Datum: a lamp door's upright spindle axis; heights above the floor.

- The raised oblong on each side of a robot's tower is mostly a revolving door. This fixed part completes its lower end.
- Tower skin: inner face 16 mm outward from the axis. Its opening is 183 mm wide and ends at height 505.5, with 79.5 mm corners.
- Door: 180 mm wide, 3 mm thick, outer face 27 mm from the axis, edges falling 11 mm over a 22 mm bevel. Its lower edge is at height 591. A tongue reaches down to 575, about 40 mm to each side at its foot and 52 at its root.
- The door makes half a turn and must not touch. The seam should stay under 2 mm.
- Knocks, disinfectant and UV-C: with the door turned, its two 24 W lamps shine from about 90 mm above this part and stand 6 mm proud of its face.
- 400 a year.

The cap has to carry on the door's face and bevels, which curve round the lower corners, so it is vacuum-formed from 3 mm ABS like a shallow dish and routed to outline.

A flat flange is formed round the raised field. It reaches 10.5 mm behind the edge of the skin's opening and is bonded there, so no fastener shows.

The upper edge follows the door and its tongue with a 1.8 mm seam. The tongue turns about an axis 24 mm behind the cap's inner face. At its foot the tongue's outer corner swings at a radius of about 48.6 mm, and the cap's inner corner would stand at about 48.9 mm. That leaves a few tenths of a millimetre, too little for formed plastic. The cap's edge is therefore bevelled 2.4 mm from behind, which gives room without widening the seam that people see.

Bare ABS yellows and turns brittle under UV-C, and would in time crack at a knock. After routing, the cap is therefore painted all over, back and edges too, with an opaque two-part polyurethane in the door's colour, 0.05 to 0.1 mm thick. Only the outer 10 mm of the flange's front is masked and stays bare for the bond. The paint so reaches 0.5 mm behind the skin, and leaves no bare strip in the 0.5 mm gap between the raised field and the opening's edge. It narrows the seam by 0.1 mm at most.

The model, in CadQuery:

```python
"""Door cap."""

import math
import cadquery as cq

WALL = 3  # vacuum-formed ABS, painted against UV-C
CAP_RELIEF = 2.4
SIDE_HATCH = (180, 526, 770, 78)
HATCH_BEVEL = 22
HATCH_RISE = 11
HATCH_SEAM_Z, TONGUE_Z, TONGUE_HALF, HATCH_SEAM = 590, 574, (41.5, 53), 1.8
CAP_FLANGE = 12  # bonded behind the skin
DOOR_BACK = 24


def side(y):
    """Workplane about the hatch's centre; it faces the robot's right."""
    return cq.Workplane("XZ", origin=(0, y, SIDE_HATCH[2]))


def outline_of(y, half, grow):
    """A symmetric polygon with rounded corners, from its right half in x and z."""
    corners = half + [(-x, z) for x, z in reversed(half)]
    outline = cq.Wire.makePolygon([cq.Vector(x, y, z) for x, z in corners], close=True)
    outline = outline.fillet2D(4, outline.Vertices())
    return outline.offset2D(grow, "intersection")[0]


def hatch_line(grow=0):
    width, height, _, radius = SIDE_HATCH
    return cq.Sketch().rect(width + 2 * grow, height + 2 * grow).vertices().fillet(radius + grow)


def hatch_body(wall, back):
    """The side hatch about its spindle, facing right."""
    face, mitre = DOOR_BACK + WALL - wall, wall * math.tan(math.atan(HATCH_RISE / HATCH_BEVEL) / 2)
    front = hatch_line(1 - mitre - HATCH_BEVEL).moved(cq.Location(cq.Vector(0, 0, HATCH_RISE)))
    flange = side(HATCH_RISE - face).placeSketch(hatch_line(30)).extrude(-back)
    body = (
        side(HATCH_RISE - face)
        .placeSketch(hatch_line(1 - mitre), front)
        .loft(ruled=True)
        .union(flange)
    )
    if wall:
        # A formed sheet's free side is rounded where it turns up from the flat
        flat = body.faces("|Y").filter(lambda f: len(f.innerWires()) > 0).val()
        body = body.newObject(flat.innerWires()[0].Edges()).fillet(wall)
    return body


def hatch_seam(grow):
    """All that lies above the stepped seam between door and cap."""
    half = [(TONGUE_HALF[0], TONGUE_Z), (TONGUE_HALF[1], HATCH_SEAM_Z), (130, HATCH_SEAM_Z), (130, 1100)]
    outline = outline_of(0, half, grow)
    return cq.Workplane("XZ").add(outline).toPending().extrude(50, both=True)


def tongue_line(y, grow):
    """The door's tongue, drawn on up past the seam."""
    (foot, head), rise = TONGUE_HALF, HATCH_SEAM_Z - TONGUE_Z
    half = [(foot, TONGUE_Z), (2 * head - foot, HATCH_SEAM_Z + rise)]
    return outline_of(y, half, HATCH_SEAM / 2 + grow)


tongue = cq.Solid.makeLoft(
    [tongue_line(-DOOR_BACK - CAP_RELIEF - 0.3, -0.3), tongue_line(0.5 - DOOR_BACK, CAP_RELIEF + 0.5)]
)

result = (
    hatch_body(0, WALL)
    .cut(hatch_body(WALL, 1))
    .intersect(side(0).placeSketch(hatch_line(CAP_FLANGE)).extrude(50, both=True))
    .cut(hatch_seam(HATCH_SEAM / 2))
    .cut(cq.Workplane(obj=tongue))
)
```
